Half of a lead-filled shield slides aside on two rails. This part joins it to the rail carriages. Datum: x along the travel, y from midway between the rails.

- Four carriages centred at x 40 and 196, y ±62; each has four M4 threads, 26 × 26, 5 deep.
- The shield half weighs 60 kg, with its centre of gravity at x 63. Its flat foot ends at x 228 and takes 6 mm pins at x 30: one in a hole at y −88, the other at y 88 in a slot along y, 2 longer than wide. The pins are driven from below.
- Its angle brackets take M6 screws at x 103 and 179, y ±93.5.
- An actuator's lug hangs below, with M4 threads at x 196, y ±11.
- A sensor flag goes on the −y side (M3, x 81 and 93) and a switch striker on the +y side (M4, x 16 and 32).
- A fixed plinth ends at x −32. Width available: 250.
- 20 a year.

The shield's foot needs a flat seat, so everything that fastens downward must sink below the top face. I use an 8 mm plate of 6061, milled and anodised, 230 × 212 mm.

Sixteen countersunk M4 screws hold the carriages and two more hold the lug. The bracket threads run through the full 8 mm, which gives M6 one and a third diameters of grip. At y ±93.5 they lie outside the carriages, so the screw ends meet nothing.

The weight sits near the first pair of carriages: (196 − 63)/156 is 85% of 589 N, or 250 N on each of the two. The stiff shield foot lies on the plate and spreads that load.

The two pin holes are reamed right through, so the pins can be driven from below. Flag and striker use threads in the plate's edges. The plate starts at x 5, clear of the plinth with the shield shut.

The model, in FreeCAD:

```python
"""Sled. The carriage plate under the moving half."""

import FreeCAD as App
import Part
from FreeCAD import Vector

UP = Vector(0, 0, 1)
DOWN = Vector(0, 0, -1)
BACK = Vector(0, 1, 0)
FORE = Vector(0, -1, 0)
SIDES = (-1, 1)
PITCH = {3: 0.5, 4: 0.7, 5: 0.8, 6: 1, 8: 1.25}
CLEAR = {3: 3.4, 4: 4.5, 5: 5.5, 6: 6.6, 8: 9}
SUNK_HEAD = 2.24  # ISO 10642: head over thread diameter
DOWEL_LEAD = 0.3  # ISO 2338 m6 pins stand in reamed H7 holes, with this lead-in
PAD_W = 145
PLINTH_W = 212
FOOT_DOWEL_X = (-130, 30)
FOOT_DOWEL_Y = 88
FOOT_DOWELS = [[(x, s * FOOT_DOWEL_Y) for s in SIDES] for x in FOOT_DOWEL_X]
SLED_X = (5, 235)
SLED_T = 8
BRACKET_HOLE = 21
BRACKET_X = (-239, 141)
BRACKET_FOOT = (-38, 38)
RAIL15 = dict(w=15, h=15, waist=11, pitch=60, screw=4, head=7.5, sink=5.3, top=28, gap=4.3, wide=34, long=61.4, steel=39.4, bx=26, by=26, deep=5, nipple=5)
SHIELD_RAIL_Y = 62
SHIELD_BLOCK_X = (40, 196)
LUG_X = 190
ANCHOR_T = 12
LUG_SCREW_Y = 11
FLAG_X = 105
FLAG_SCREWS = (-24, -12)
STRIKER_SCREWS = (16, 32)


def on_z(points, z):
    return [(x, y, z) for x, y in points]


def about(centre, points):
    return [(centre[0] + a, centre[1] + b) for a, b in points]


def box(x0, x1, y0, y1, z0, z1, r):
    """A block between those faces; r rounds its four edges that run along z."""
    block = Part.makeBox(x1 - x0, y1 - y0, z1 - z0, Vector(x0, y0, z0))
    upright = [e for e in block.Edges if e.BoundBox.ZLength > (z1 - z0) / 2]
    return block.makeFillet(r, upright)


def drill(part, points, way, d, depth, lead_in=0):
    """Holes into the face that looks along way."""
    into = way * -1
    part = part.cut([Part.makeCylinder(d / 2, depth, Vector(*p), into) for p in points])
    if lead_in:
        part = part.cut([Part.makeCone(d / 2 + lead_in, d / 2, lead_in, Vector(*p), into) for p in points])
    return part


def tap(part, points, way, d, depth):
    """Blind threads, with the core hole three pitches deeper."""
    part = drill(part, points, way, d, depth)
    return drill(part, points, way, round(d - PITCH[d], 1), depth + 3 * PITCH[d])


def countersink(part, points, way, d, depth):
    return drill(part, points, way, CLEAR[d], depth, lead_in=(SUNK_HEAD * d - CLEAR[d]) / 2)


def ream(part, points, way, d, depth):
    """Dowel holes."""
    return drill(part, points, way, d, depth, lead_in=DOWEL_LEAD)


def block_holes(kind):
    return [(a * kind["bx"] / 2, b * kind["by"] / 2) for a in SIDES for b in SIDES]


SHIELD_BLOCKS = [(x, s * SHIELD_RAIL_Y) for s in SIDES for x in SHIELD_BLOCK_X]
SLED_SCREWS = [p for at in SHIELD_BLOCKS for p in about(at, block_holes(RAIL15))]
LUG_SCREWS = [(LUG_X + ANCHOR_T / 2, s * LUG_SCREW_Y) for s in SIDES]


def bracket_feet(x):
    return [(x + dx, s * (PAD_W / 2 + BRACKET_HOLE)) for s in SIDES for dx in BRACKET_FOOT]


sled = box(*SLED_X, -PLINTH_W / 2, PLINTH_W / 2, -SLED_T, 0, 6)
sled = countersink(sled, on_z(SLED_SCREWS + LUG_SCREWS, 0), UP, 4, SLED_T)
sled = drill(sled, on_z(bracket_feet(BRACKET_X[1]), 0), UP, 6, SLED_T)
sled = tap(sled, [(FLAG_X + x, -PLINTH_W / 2, -SLED_T / 2) for x in FLAG_SCREWS], FORE, 3, 8)
sled = tap(sled, [(x, PLINTH_W / 2, -SLED_T / 2) for x in STRIKER_SCREWS], BACK, 4, 10)
sled = ream(sled, on_z(FOOT_DOWELS[1], -SLED_T), DOWN, 6, SLED_T)

result = sled
Part.show(result)
```
